One of six modules side by side in a subrack shows a pressure reading and has a jack for service staff. Design its front plate. The modules stand at 69 mm pitch in a space 311 mm high. From the middle of the plate, the subrack has M4 threads at (0, ±146). A snap-in display needs an opening of 36 x 15 mm at (0, 98), and a snap-in 3.5 mm jack one of 9 x 11 mm at (−12, −92). Both are soldered to a board 15 mm behind the plate. The board measures 64 x 244 mm and stands on M3 spacers at (±22.5, ±118) and (±27, 0). Plugging and unplugging the jack takes up to 20 N. The plate is wiped with alcohol and water. We make 60 racks a year, with one such module in each.

A flat plate does the whole job: it closes the slot, holds two snap-in fittings and carries their board. It is laser cut from 2.5 mm aluminium 5052 and powder coated, which stands up to wiping.

The plate is 68.4 mm wide at a pitch of 69 mm, so it can be drawn out past its neighbours with 0.6 mm between them. Its height is 310.35 mm.

Six 3.4 mm holes take the screws of the board's spacers. The pins of display and jack are soldered to the board, so it must stand at a fixed distance. The jack is held in the plate's opening, so the plug's force stays off those solder joints.

Pulling the plug with 20 N bends the plate between its end screws. Across the jack's opening it sees 20 × 54 × 238 / 292 / (59.4 × 2.5² / 6) = 14 MPa.

The part in CadQuery (millimetres):

```python
"""Monitor face."""

import cadquery as cq

U = 44.45
PANEL_GAP = 0.8
CLEAR = {2.9: 3.2, 3: 3.4, 4: 4.5, 5: 5.5, 6: 6.6, 10: 11, 12: 13.5}
FACE_T, MODULE_PITCH, MODULE_GAP = 2.5, 69, 0.6
SUBRACK_H = 7 * U - PANEL_GAP
MODULE_SCREW_Y, CARD_SCREW_Y = 146, 118
MONITOR_SCREWS = [(s * x, y) for s in (-1, 1) for x, y in ((22.5, CARD_SCREW_Y), (27, 0), (22.5, -CARD_SCREW_Y))]
DISPLAY_Y, DISPLAY_CUT, SELECT_AT, SELECT_CUT = 98, (36, 15), (-12, -92), (9, 11)


def module_face():
    return (
        cq.Workplane("XY")
        .box(MODULE_PITCH - MODULE_GAP, SUBRACK_H, FACE_T, centered=(True, True, False))
        .edges("|Z")
        .fillet(0.5)
        .faces(">Z")
        .workplane(origin=(0, 0, FACE_T))
        .pushPoints([(0, -MODULE_SCREW_Y), (0, MODULE_SCREW_Y)])
        .hole(CLEAR[4])
    )


result = (
    module_face()
    .faces(">Z")
    .workplane(origin=(0, 0, FACE_T))
    .pushPoints([(0, DISPLAY_Y)])
    .rect(*DISPLAY_CUT)
    .cutThruAll()
    .faces(">Z")
    .workplane(origin=(0, 0, FACE_T))
    .pushPoints([SELECT_AT])
    .rect(*SELECT_CUT)
    .cutThruAll()
    .faces(">Z")
    .workplane(origin=(0, 0, FACE_T))
    .pushPoints(MONITOR_SCREWS)
    .hole(CLEAR[3])
)
```
